We need the support between a gantry's side beam and the profile rail on top of it. Take the middle of the beam's top face as datum.

The beam is a welded hollow section, 300 mm wide with 6 mm walls and 5,988 mm long, and not flat enough for a rail. The rail is 28 mm wide and 5,280 mm long, centred lengthwise, with its centre line 70 mm outboard. It has 66 screws M8 x 25 at 80 mm pitch, each with 14 mm of rail under its head. Two blocks 1,000 mm apart run on it and together press down with up to 8.7 kN.

A drive gear travels along 50 mm inboard of the datum. Its lowest point hangs 10.4 mm below the rail's underside and must clear the beam.

Dusty workshop. 60 a year. Our mill takes 1.5 m, our grinder a whole beam.

The gear sets the height. It hangs 10.4 mm below the rail, so a thin strip would let it foul the beam. A bar 19.5 mm thick leaves 9.1 mm under it.

Each screw reaches 25 - 14 = 11 mm past the rail. The 6 mm tube wall could not give that thread, but the bar does, with 66 holes M8 at 80 mm.

I use 35 x 20 bright flat bar in S235, sawn to the rail's 5,280 mm. It shows 3.5 mm on each side of the rail and welds readily to the beam. Welding pulls the beam out of true, so the bar is stitch-welded first. The beam is then straightened and 0.5 mm ground off the bar's face in one clamping along the whole length, which our mill could not do. The holes are tapped in line after that. The face stays bare, since paint would lie under the rail.

CAD program (OpenSCAD, mm):

```openscad
// Runway rail seat. x runs along the beam; the origin is on the beam's top face, 70 mm outboard of the datum.

$fn = 96;

RAIL_30_PITCH = 80;
GROUND = 0.5;  // the bar's face loses this after welding and straightening; it is ground, as our mill is too short
SEAT_W = 35;
SEAT_T = 20 - GROUND;
X_RAIL_HOLES = row(RAIL_30_PITCH, 66);
X_RAIL_L = RAIL_30_PITCH * len(X_RAIL_HOLES);
thread = 8;
eps = 0.1;

function row(pitch, count, middle = 0) =
    [for (k = [0 : count - 1]) middle + (k - (count - 1) / 2) * pitch];

// Through holes.
module holes(places, d) {
    for (p = places)
        translate([p[0], p[1], -eps])
            cylinder(d = d, h = SEAT_T + 2 * eps);
}

module bar() {
    difference() {
        translate([-X_RAIL_L / 2, -SEAT_W / 2, 0])
            cube([X_RAIL_L, SEAT_W, SEAT_T]);
        holes([for (x = X_RAIL_HOLES) [x, 0]], thread);
    }
}

bar();
```
